This part ties the two shoulder housings of a two-arm teleoperation master to the socket of its post. Measure from the middle of the bar on the shoulder axis: x along the bar, y to the rear, z up.

- Post socket: its rear face is at y = 18, with four M3 screws at x = ±27, z = ±9.
- Shoulder housings: their feet, 27 high, end at y = 18. M3 screws at x = ±169 and ±185, z = ±10; an 8 mm pilot boss at x = ±177, z = 0.
- Keep clear of a 33 mm cup round the shoulder axis from x = ±148 to ±164.
- Room: z = ±22, y = 8 to 22.
- Load: 20 N forwards or backwards at a hand 921 from the middle. Plastic shells round the bar take the torque about the shoulder axis.
- Keep it light. 200 a year.

The worst bending is beside the post socket. At x = 44 the pull gives 20 x 0.877 = 17.5 N m about the upright axis. A flat strip 43 high and 1.2 thick has only 10 mm³ of section modulus and would fold.

I bend the same 1.2 mm sheet into a hat section: a 33 mm web behind the feet, two legs running forwards to a total depth of 10.2 mm, and brims out to 43 mm. The open front leaves room for the cups. With an 18 mm window in the web, the section still has about 125 mm³, so the stress is 140 MPa. 5052-H32 yields at 193 MPa and folds well at an inside radius of 1.2 mm.

Nine windows take out about 7 g. Laser cutting makes them with the screw holes in one pass and needs no tool. The 8.3 mm holes locate the housings' pilots before their screws go in.

The model, in build123d:

```python
"""Spine."""

import math
from functools import cache
from build123d import *

ARM_X = 263  # each arm's centre line from the post
CLEAR = {2: 2.2, 2.5: 2.8, 3: 3.4, 5: 5.5}
STRAP_X = 98
SPINE_HALF, SPINE_HIGH, SPINE_Y, SPINE_T, SPINE_DEEP, SPINE_BRIM = 189, 33, 18, 1.2, 10.2, 21.5
SPINE_WINDOWS, SPINE_WINDOW_D = [0, *(x * side for side in (-1, 1) for x in (44, 70, STRAP_X, 130))], 18
FOOT_HOLES = [(y, z) for y in (-10, 10) for z in (11, 27)]
PAD_D = 8
PAD_AT = 19
SOCKET_BOLTS = [(x, z) for z in (-9, 9) for x in (-27, 27)]
STUB_IN = 67
CUT = Mode.SUBTRACT


def spine_holes():
    """Diameter, x and z of each hole in the spine's web."""
    holes = [(SPINE_WINDOW_D, x, 0) for x in SPINE_WINDOWS] + [(CLEAR[3], x, z) for x, z in SOCKET_BOLTS]
    for side in (-1, 1):
        holes += [(CLEAR[3], side * (ARM_X - STUB_IN - at), z) for z, at in FOOT_HOLES] + [(PAD_D + 0.3, side * (ARM_X - STUB_IN - PAD_AT), 0)]
    return holes


@cache
def make_spine():
    """Ties the two shoulder housings to the post socket."""
    back, leg = SPINE_Y + SPINE_T, SPINE_HIGH / 2
    front = back - SPINE_DEEP
    with BuildPart() as spine:
        with BuildSketch(Plane.YZ) as section:
            half = [(back, leg), (front + SPINE_T, leg), (front + SPINE_T, SPINE_BRIM), (front, SPINE_BRIM), (front, leg - SPINE_T), (SPINE_Y, leg - SPINE_T)]
            Polygon(*half, *[(y, -z) for y, z in half[::-1]], align=None)
            for radius, corners in ((SPINE_T, (half[1], half[5])), (2 * SPINE_T, (half[0], half[4]))):
                fillet(section.vertices().filter_by(lambda v: any(math.dist((v.X, abs(v.Y)), corner) < 0.01 for corner in corners)), radius)
        extrude(amount=SPINE_HALF, both=True)
        with BuildSketch(Plane.XZ.offset(-back)):
            for d, x, z in spine_holes():
                with Locations((x, z)):
                    Circle(d / 2)
        extrude(amount=SPINE_T, mode=CUT)
    return spine.part


result = make_spine()
```
